A lift mast needs its open front closed to the right of a pleated cover, so that nobody reaches the drag chain behind; 40 are needed a year, for indoor use, and nothing loads the piece but a passing hand. Measure from the mast's centre plane, the top of its foot plate and the front face of its right post: the post starts 216 mm to the right and has M4 threads at 230, at heights of 70, 490, 910 and 1,330, while a rail bed begins at 243.5 and the top plate lies 1,370 up. A carriage plate passes 50 mm ahead of the post's face, the chain runs 8 mm behind that face, a moving bracket fills the space from 75 mm left of centre outward, and the pleated cover's edge hangs 68 mm left.

The post's threads lie along the panel's right edge alone, and the carriage's bracket travels past the left one. A flat sheet would leave an edge 1,366 mm long hanging free. I bend that edge forward into a flange 47 mm deep. It stiffens the sheet and closes the slit behind the pleated cover.

The flange stands 70 mm left of centre, about 4 mm from the moving bracket, and ends 3 mm behind the carriage plate. Aluminium 5052 of 1.5 mm bends well and keeps the panel near 2 kg. It is laser-cut, with one bend of 1.5 mm inside radius.

The right edge reaches 22 mm onto the post and stops 5.5 mm short of the rail bed. Four 4.5 mm holes take the M4 screws. Top and bottom stay 2 mm clear of the mast's plates. The cut edges are broken 0.3 mm, since hands meet them.

Held by the post alone, the flanged edge would hang free, and a hand could push the panel onto the chain. The sheet reaches 286 mm past the post, and even with the flange spreading the load over the full height, about 28 N there would bend it back by the 8 mm that separate them. So a 20 x 20 x 3 mm steel angle, 20 mm long, ties each end of the flange to the mast. It sits on the flange's right side, beyond the carriage's travel. One M4 screw goes through the flange into a thread in the angle, 12 mm from the mast's plate, and one goes through the angle into the plate. The holes for both are 6.6 mm, under washers, since a welded mast scatters by a millimetre.

I ask the mast's designer for an M4 thread in the foot plate and one in the top plate, each 57 mm left of centre and 24 mm ahead of the post's face.

The flange then spans 1,346 mm between its screws as a beam. Its own section has 1.5 x 47³ / 12, or about 13,000 mm⁴, so the same push at mid-height moves it 28 x 1,346³ / (48 x 70,000 x 13,000), or 1.6 mm. A push of 50 N moves it 2.8 mm, still well short of the chain.

The model, in build123d:

```python
"""Back panel. x = 0 is the mast's centre plane, and y runs to the rear. The foot plate's top lies at z = 300, and the right post's front
face at y = 112."""

import math
from build123d import *

EDGE_BREAK = 0.3  # on the open edges of pieces that are too large to tumble
MAST_FOOT = 300
TOP_PLATE_Z = 1670
POST_X = 216
POST_Y = 112
CARRIAGE_Y = 47
CARRIAGE_THICK = 15
BELLOWS_X = (-276, -68)
WAY = {"x": Vector(1, 0, 0), "y": Vector(0, 1, 0), "z": Vector(0, 0, 1)}
CLEAR = {2.5: 2.9, 3: 3.4, 4: 4.5, 5: 5.5, 6: 6.6, 8: 9, 10: 11}
CUT = Mode.SUBTRACT
CENTRE = [(0, 0)]


def on(axis, level):
    """The sketch plane across an axis. Its coordinates are (y, z), (x, z) or (x, y)."""
    return {"x": Plane.YZ.offset(level), "y": Plane.XZ.offset(-level), "z": Plane.XY.offset(level)}[axis]


def grid(us, vs):
    return [(u, v) for u in us for v in vs]


def disc(d, at=(0, 0)):
    return Face(Wire.make_circle(d / 2, Plane((*at, 0))))


def polygon(*corners):
    """A closed outline; a corner's third number is its radius."""
    face = Face(Wire.make_polygon([c[:2] for c in corners]))
    for u, v, r in (c for c in corners if len(c) > 2 and c[2]):
        face = face.fillet_2d(r, [min(face.vertices(), key=lambda p: math.hypot(p.X - u, p.Y - v))])
    return face


def pad(sketch, a, b, axis="z", mode=Mode.ADD):
    """Extrudes one sketch, or a list of them, from level a to level b."""
    faces = [on(axis, a) * f for s in (sketch if isinstance(sketch, list) else [sketch]) for f in s.faces()]
    extrude(faces, amount=abs(b - a), dir=WAY[axis] * (b - a), mode=mode)


def rod(d, a, b, axis="z", spots=CENTRE, mode=Mode.ADD):
    pad([disc(d, s) for s in spots], a, b, axis, mode)


def bore(d, a, b, axis="z", spots=CENTRE):
    rod(d, a, b, axis, spots, CUT)


def cut_edges(sheet, t):
    """The edges on both sides of a bent sheet's outline."""
    def across(edge):
        return edge.geom_type == GeomType.LINE and abs(edge.length - t) < 0.01
    rim = [face for face in sheet.faces().filter_by(GeomType.PLANE) if any(map(across, face.edges())) and face.area < t * face.outer_wire().length]
    return [edge for face in rim for edge in face.edges() if not across(edge)]


def folded(corners, t, r):
    """The section of a bent sheet: its middle line runs through corners, with inside radius r."""
    pts = [Vector(c) for c in corners]
    ways = [(b - a).normalized() for a, b in zip(pts, pts[1:])]
    sides = []
    for side in (1, -1):
        normals = [Vector(-w.Y, w.X) * side * t / 2 for w in ways]
        bends = [(p + (m + n) / (1 + a.dot(b)), r if a.cross(b).Z * side > 0 else r + t)
                 for p, m, n, a, b in zip(pts[1:], normals, normals[1:], ways, ways[1:])]
        sides += [(p.X, p.Y, radius) for p, radius in [(pts[0] + normals[0], 0), *bends, (pts[-1] + normals[-1], 0)]][::side]
    return polygon(*sides)


BACK_PANEL_SCREWS = grid([POST_X + 14], (370, 790, 1210, 1630))
BACK_PANEL_TIES = grid([POST_Y - 24], (MAST_FOOT + 12, TOP_PLATE_Z - 12))  # an angle ties each end of the flange to the mast


def back_panel_blank():
    left = BELLOWS_X[1] - 2
    with BuildPart() as p:
        pad(folded([(left, CARRIAGE_Y + CARRIAGE_THICK + 3), (left, POST_Y - 0.75), (POST_X + 22, POST_Y - 0.75)], 1.5, 1.5), MAST_FOOT + 2,
            TOP_PLATE_Z - 2)
        bore(CLEAR[4], POST_Y - 2, POST_Y, "y", BACK_PANEL_SCREWS)
        bore(CLEAR[6], left - 1, left + 1, "x", BACK_PANEL_TIES)  # wide, for the scatter of the welded mast
    return p.part


with BuildPart() as p:
    add(back_panel_blank())
    chamfer(cut_edges(p.part, 1.5), EDGE_BREAK)

result = p.part
```
